Each end of a clamp's cross shaft carries a crank, shrunk and keyed on a 75 mm seat, and this part must keep the crank against the shaft's shoulder, although a rod pulling with 67.5 kN, 18.5 mm outside the crank's face, rocks it at every stroke. There is a recess 95 mm across and 6 mm deep in the crank's outer face; the shaft ends 0.2 mm below the recess's floor and has an M16 thread in its middle, and the two keyways reach 42.4 mm from the axis. The rod passes 1 mm outside the crank's face, so nothing may stand proud of it; 120 a year.

The shrink fit and keys carry the torque, so this part only has to stop the crank from creeping outward. A flat disc does that: 94 mm across, it overlaps the 75 mm bore by 9.5 mm all round and also covers the keyways' ends.

Because the shaft ends 0.2 mm short, the disc bears on the crank and not on the shaft. Its screws therefore really press the crank against the shoulder.

At 6 mm it fills the recess and lies flush under the rod. Four M8 countersunk screws sit on a 48 mm circle, clear of the shaft's M16 thread and well inside its edge. Their heads sink 5 mm, which the thickness just allows; cap heads would foul the rod.

C45 plate is laser cut, then drilled and countersunk in a jig. With both faces flat it needs no turning.

The model, in build123d:

```python
"""Crank cap. Sunk in the crank's face, under the rod, it holds the crank against the shaft's shoulder."""

from math import cos, radians, sin
from build123d import *

RIGHT = (1, 0, 0)
REAR = (0, 1, 0)
DOWN = (0, 0, -1)
UP = (0, 0, 1)
CUT = Mode.SUBTRACT
STANDING = (Align.CENTER, Align.CENTER, Align.MIN)
CLEARANCE = {3: 3.4, 4: 4.5, 5: 5.5, 6: 6.6, 8: 9, 10: 11, 12: 13.5, 16: 17.5, 20: 22}
CRANK_CAP_D, CRANK_CAP_T, CRANK_CAP_CIRCLE = 94, 6, 48


def toward(angle, radius=1.0, centre=(0, 0)):
    return centre[0] + radius * cos(radians(angle)), centre[1] + radius * sin(radians(angle))


def ring_of(circle, centre=(0, 0), count=4, start=45):
    return [toward(start + 360 * k / count, circle / 2, centre) for k in range(count)]


def facing(at, way, across=None):
    """The place whose z points along way, and whose x points across."""
    way, across = Vector(way).normalized(), Vector(across or (REAR if abs(way[0]) == 1 else RIGHT))
    return Location(Plane(at, across - way * across.dot(way), way))


def pegs(points, way, d, length, mode=Mode.ADD):
    with Locations(*[facing(p, way) for p in points]):
        Cylinder(d / 2, length, align=STANDING, mode=mode)


def holes(points, way, d, depth):
    pegs(points, way, d, depth, CUT)


def countersunk(points, way, d, depth):
    holes(points, way, CLEARANCE[d], depth)
    with Locations(*[facing(p, way) for p in points]):
        Cone(1.12 * d, d / 2, 0.62 * d, align=STANDING, mode=CUT)


with BuildPart() as part:
    pegs([(0, 0, 0)], UP, CRANK_CAP_D, CRANK_CAP_T)
    countersunk([(*p, CRANK_CAP_T) for p in ring_of(CRANK_CAP_CIRCLE)], DOWN, 8, CRANK_CAP_T)

result = part.part
```
